Please design the fixed roof over the screw of a linear stage. Heights are from the stage's deck, widths from the screw's centre plane.

Underneath, the carriage has a rib 20 mm wide that comes to 1 mm below the deck; beside the rib it stays 3.5 mm below. Its two fins rise past the roof at x = 23.5 to 33. The table above has a stepped arch: 31 mm wide up to 2.3 mm, and 26 mm wide up to 6.2 mm. Steel sealing bands, centred on x = ±28.25 and 16.5 mm wide, rest on the roof's edges and are held by magnetic tape, 2 x 0.8 mm.

The end blocks offer seats 2.5 mm below the deck, with 297.6 mm between their lips. Between its seats each block has a hump, 27 mm wide at the foot and 18 mm on top, which reaches 0.5 mm above the deck; its upper corners are rounded to 3 mm. M2.5 screws for the bands' clamps go down into the seats at x = ±17.5, 5 mm from each end of the 300 mm stage. The nut's grease point comes to rest 274 mm from the motor end. Forty a year.

The section is the same from end to end, with an arch and two small grooves, so I extrude it in 6063 and saw it to 297 mm. Forty a year is only 12 m of profile, so one run serves for years.

A flat roof 2.5 mm thick would foul the rib, which reaches 1.5 mm above the seats. The middle is therefore domed. Its crown is 2 mm thick and 5.5 mm above the deck, 0.7 mm under the table's arch. The vault below clears the rib's corners by 1.6 mm, and those of the end blocks' humps by 0.9 mm.

The flat wings end at x = 22.5, 1 mm from the fins. A groove along each edge sinks the magnetic tape level with the deck, so the band lies flat.

There are only five holes. Four of 2.9 mm let the band clamps' screws hold the cover too, and a 6 mm one over the grease point takes a plug.

CAD program (build123d, mm):

```python
"""Centre cover: x = 0 on the screw's centre plane, y = 0 at the stage's motor end, and the deck at z = 45."""

from math import radians, tan
from typing import NamedTuple
from build123d import *

Y = Vector(0, 1, 0)
Z = Vector(0, 0, 1)
SIDES = (-1, 1)
PITCH = {2: 0.4, 2.5: 0.45, 3: 0.5, 3.5: 25.4 / 40, 4: 0.7, 5: 0.8, 8: 1, 12: 1, 20: 1}  # 3.5 is 6-40 UNF; M8, M12 and M20 are fine threads
CLEAR = {2.5: 2.9, 3: 3.4, 4: 4.5, 5: 5.5}
DRILL_POINT = 140


class Holes(NamedTuple):
    """Like holes: their mouths, the way in, and what finishes them (drill, flat, tap or ream)."""
    at: list
    way: Vector
    d: float
    depth: float
    kind: str = "drill"
    through: bool = False
    cbore: tuple = None
    csink: float = None
    floor: float = None  # depth of a tapped hole's flat floor

    @property
    def flat(self):
        return self.kind == "flat" or bool(self.floor)

    @property
    def drill_d(self):
        return self.d - {"tap": PITCH.get(self.d), "ream": 0.2}.get(self.kind, 0)

    @property
    def drill_depth(self):
        return self.floor or self.depth + (0 if self.through else {"tap": 3 * PITCH.get(self.d, 0), "ream": 1}.get(self.kind, 0))


DECK_Z = 45
STAGE_L = 300  # far end
MAGNET_W, MAGNET_T = 2, 0.8
COVER_X, COVER_Z, COVER_INSET = 22.5, 42.5, 1.5
DOME_X, DOME_Z, VAULT_X, VAULT_Z = 15.2, 50.5, 14.5, 48.5
CLAMP_SCREWS_X = (17.5, 38)
CLAMP_Y = 5
TRAVEL = (-75, 25)
CARRIAGE_Y = 175
KEEL_Y = (38, 70)
NUT_FLANGE_T = 8
GREASE_D, GREASE_Y = 6, CARRIAGE_Y + KEEL_Y[1] + NUT_FLANGE_T / 2 + TRAVEL[1]  # over the nut's nipple at the far end of travel
COVER_HOLES = [
    Holes([(s * CLAMP_SCREWS_X[0], y, DECK_Z) for y in (CLAMP_Y, STAGE_L - CLAMP_Y) for s in SIDES], -Z, CLEAR[2.5], DECK_Z - COVER_Z, through=True),
    Holes([(0, GREASE_Y, DOME_Z)], -Z, GREASE_D, DOME_Z - VAULT_Z + 1, through=True)]


def outline(corners):
    """A sketch from corners, rounded where they have a radius."""
    with BuildSketch(mode=Mode.PRIVATE) as sketch:
        Polygon(*[c[:2] for c in corners], align=None)
        for x, y, r in [c for c in corners if len(c) > 2]:
            fillet(sketch.vertices().sort_by_distance((x, y, 0))[0], r)
    return sketch.sketch


def along_y(sketch, y0, y1, mode=Mode.ADD):
    extrude(Plane.XZ.offset(-y0) * sketch, y1 - y0, dir=Y, mode=mode)


def turned(profile, mode=Mode.ADD):
    """Revolves (diameter, z) corners about z."""
    revolve(Plane.XZ * outline([(d / 2, z) for d, z in profile]), Axis.Z, mode=mode)


def drill(sets):
    for h in sets:
        mouth = [(h.cbore[0], 0), h.cbore, (h.d, h.cbore[1])] if h.cbore else [(h.csink, 0), (h.d, (h.csink - h.d) / 2)] if h.csink else [(h.d, 0)]
        pilot = [(h.drill_d, h.depth), (h.drill_d, h.drill_depth)] if h.drill_depth > h.depth else []
        tip = 0 if h.through or h.flat else h.drill_d / 2 / tan(radians(DRILL_POINT / 2))
        with BuildPart(mode=Mode.PRIVATE) as hole:
            turned([(0, 0), *mouth, (h.d, h.depth), *pilot, (0, h.drill_depth + tip)])
        with Locations(*[Plane(p, z_dir=h.way).location for p in h.at]):
            add(hole.part, mode=Mode.SUBTRACT)


def cover_section():
    wing = [(DOME_X, DECK_Z), (COVER_X - MAGNET_W, DECK_Z), (COVER_X - MAGNET_W, DECK_Z - MAGNET_T), (COVER_X, DECK_Z - MAGNET_T), (COVER_X, COVER_Z), (VAULT_X, COVER_Z)]
    with BuildSketch(mode=Mode.PRIVATE) as section:
        with BuildLine():
            for s in SIDES:
                Polyline(*[(s * x, z) for x, z in wing])
            ThreePointArc((-DOME_X, DECK_Z), (0, DOME_Z), (DOME_X, DECK_Z))
            ThreePointArc((-VAULT_X, COVER_Z), (0, VAULT_Z), (VAULT_X, COVER_Z))
        make_face()
    return section.sketch


with BuildPart() as p:
    along_y(cover_section(), COVER_INSET, STAGE_L - COVER_INSET)
    drill(COVER_HOLES)

result = p.part
```
